The upper shell of an indoor robot, about 6 kg with its switches, hangs from four posts by these brackets: 1200 a year. Datum: the centre of a post's top face, y outboard.

- The post is 30 mm square. An M6 bolt at y -3 clamps a frame beam down on the bracket and post, passing up to 600 N downward.
- The shell's inner face is upright at y 73.5. It is 1.5 mm steel, and no fastener may show on its outside.
- The fitter must be able to shift the shell 1.5 mm any way before tightening.
- Only 1.2 mm separates this shell from the one below, and they must not touch, even if one bracket carries everything.
- The deck lies 23 mm above the datum; the shell wall reaches 71 mm below it.

An angle of 3 mm S235, lasered and bent once, reaches from post to shell. It is 30 mm wide, like the post, so the frame beam bears on it over the post's full width. The outer leg turns down 22 mm below the post's top and gives the weld a flat face against the shell.

Stiffness sets the thickness. If one bracket holds the whole shell, 60 N acts 58.5 mm beyond the post. At 3 mm the arm sags 0.3 mm and sees 78 MPa. At 2 mm it would sag 0.95 mm and use up most of the 1.2 mm gap.

The bolt hole is 9 mm for an M6 screw, which gives the 1.5 mm of adjustment. The clamped beam then holds the shell where it was set, with no extra fastener.

The model, in build123d:

```python
"""Shell hanger. Origin on the post's cap; it reaches out along +y to the upper skirt."""

from build123d import *

SHELL_W = 556
SKIN = 1.5
INSIDE_Y = SHELL_W / 2 - SKIN
HANGER_T, HANGER_DROP, HANGER_HOLE = 3, 22, 9
POST = 30
POST_Y = 203
BOLT_Y = 200


def bent_section(middle, t, plane):
    """The section of sheet that is bent along a middle line, with an inside radius of one thickness."""
    points = [Vector(p) for p in middle]
    ways = [(b - a).normalized() for a, b in zip(points, points[1:])]
    lefts = [Vector(-w.Y, w.X) for w in ways]
    mitres = [lefts[0], *((a + b) / (1 + a.dot(b)) for a, b in zip(lefts, lefts[1:])), lefts[-1]]
    left, right = ([p + m * s * t / 2 for p, m in zip(points, mitres)] for s in (1, -1))
    with BuildSketch(plane) as section:
        Polygon(*right, *left[::-1], align=None)
        for k in range(1, len(points) - 1):
            inner, outer = (left, right) if ways[k - 1].cross(ways[k]).Z > 0 else (right, left)
            fillet(section.vertices().sort_by_distance(inner[k])[0], t)
            fillet(section.vertices().sort_by_distance(outer[k])[0], 2 * t)
    return section.sketch


t, reach = HANGER_T, INSIDE_Y - POST_Y - HANGER_T / 2
with BuildPart() as hanger:
    extrude(bent_section([(-POST / 2, t / 2), (reach, t / 2), (reach, -HANGER_DROP)], t, Plane.YZ), POST / 2, both=True)
    with Locations((0, BOLT_Y - POST_Y)):
        Hole(HANGER_HOLE / 2)

result = hanger.part
```
